The lift arm of a standing wheelchair is a pair of moving links, and hands must be kept out of them. This cover closes the arm between two end caps, 378 mm apart and 86 mm wide. Measured outboard from the caps' inner face, the links fill 5.4 to 18.1 mm, and an actuator passes from 30 mm on over the cover's middle and from 37 mm on over its ends. Each link is 21 mm wide; as the arm swings, their middles move between 19 and 26 mm either side of the arm's centreline. Tongues on the caps reach inside the cover, their outer faces at 26.4 mm, with a hole for a 2.9 mm tapping screw 10 mm in from each end at 26 mm either side of the centreline. Two thin cables also run inside. It carries no load beyond knocks, and must not drift outward into the actuator. The yearly need is 400.

A long closed box of constant section suits an extrusion: one die, then a saw and a drill. I use 6063, 86 × 27 mm with 1.2 mm walls and 4 mm outer corners, cut to 378 mm. It ends 27.7 mm out from the caps' inner face, 2.3 mm short of the actuator. Inside it is 83.6 mm high, which clears the links' outer edges at about 37 mm from the centreline.

Two ribs, 1.4 mm thick, stand on the inboard wall at 22 mm either side of the centreline. That place lies behind a link at every angle of the arm. They end 0.4 mm short of the links, so if the cover moves outboard they meet the links and stop it.

Four 3.2 mm holes in the outboard wall take the screws into the tongues. Their heads, 2.4 mm high, reach 30.1 mm, but the actuator comes that near only over the middle of the cover.

The part in build123d (millimetres):

```python
"""Arm cover. X runs along the arm and Z outboard; the origin is the cover's middle, 14.2 mm out from the caps' inner face."""

import math
from functools import cache
from build123d import *

def minus(p, q):
    return (p[0] - q[0], p[1] - q[1])


FRAME_OUT = 250
ARM_LENGTH = 470
LINK_IN = FRAME_OUT + 6
ARM_W, CAP_IN, CAP_T, CAP_LENGTH, COVER_T, COVER_WALL = 86, FRAME_OUT + 0.6, 28.4, 46, 27, 1.2
COVER_Y = CAP_IN + CAP_T / 2
CAP_SCREWS = [(CAP_LENGTH + 10, v) for v in (-26, 26)]


def outline(corners, origin=(0, 0)):
    """A face through corners (x, y) or (x, y, radius), drawn from origin."""
    points = [Vector(*minus(c, origin)) for c in corners]
    edges, spans = [], []
    for k, p in enumerate(points):
        a, b = (points[k - 1] - p).normalized(), (points[(k + 1) % len(points)] - p).normalized()
        r, half = (corners[k][2] if len(corners[k]) > 2 else 0), math.radians(a.get_angle(b)) / 2
        reach = r / math.tan(half)
        spans.append((p + a * reach, p + (a + b).normalized() * (r / math.sin(half) - r) if r else None, p + b * reach))
    for k, (start, middle, end) in enumerate(spans):
        if (start - spans[k - 1][2]).length > 1e-4:
            edges.append(Edge.make_line(spans[k - 1][2], start))
        if middle is not None:
            edges.append(Edge.make_three_point_arc(start, middle, end))
    face = Face(Wire(edges))
    return face if face.normal_at().Z > 0 else -face


def rounded(w, h, r, at=(0, 0)):
    return outline([(at[0] + x * w / 2, at[1] + y * h / 2, r) for x, y in ((-1, -1), (1, -1), (1, 1), (-1, 1))])


def rod(at, way, d, length):
    """A cylinder from at along way: a drilled hole or a boss."""
    return Solid.make_cylinder(d / 2, length, Plane(at, z_dir=way))


COVER_HALF = ARM_LENGTH / 2 - CAP_LENGTH
COVER_HOLES = [(way * (ARM_LENGTH / 2 - u), v) for u, v in CAP_SCREWS for way in (-1, 1)]


@cache
def cover_profile():
    """Its two ribs lie behind the links and keep it from sliding outboard."""
    rib = LINK_IN - COVER_Y + COVER_T / 2 - 0.4
    with BuildSketch() as profile:
        RectangleRounded(ARM_W, COVER_T, 4)
        RectangleRounded(ARM_W - 2 * COVER_WALL, COVER_T - 2 * COVER_WALL, 4 - COVER_WALL, mode=Mode.SUBTRACT)
        add([rounded(1.4, rib, 0, (way * 22, (rib - COVER_T) / 2)) for way in (-1, 1)])
    return profile.face()


with BuildPart() as cover:
    extrude(Plane.YZ * cover_profile(), COVER_HALF, both=True)
    add([rod((*p, COVER_T / 2), (0, 0, -1), 3.2, 3) for p in COVER_HOLES], mode=Mode.SUBTRACT)

result = cover.part
```
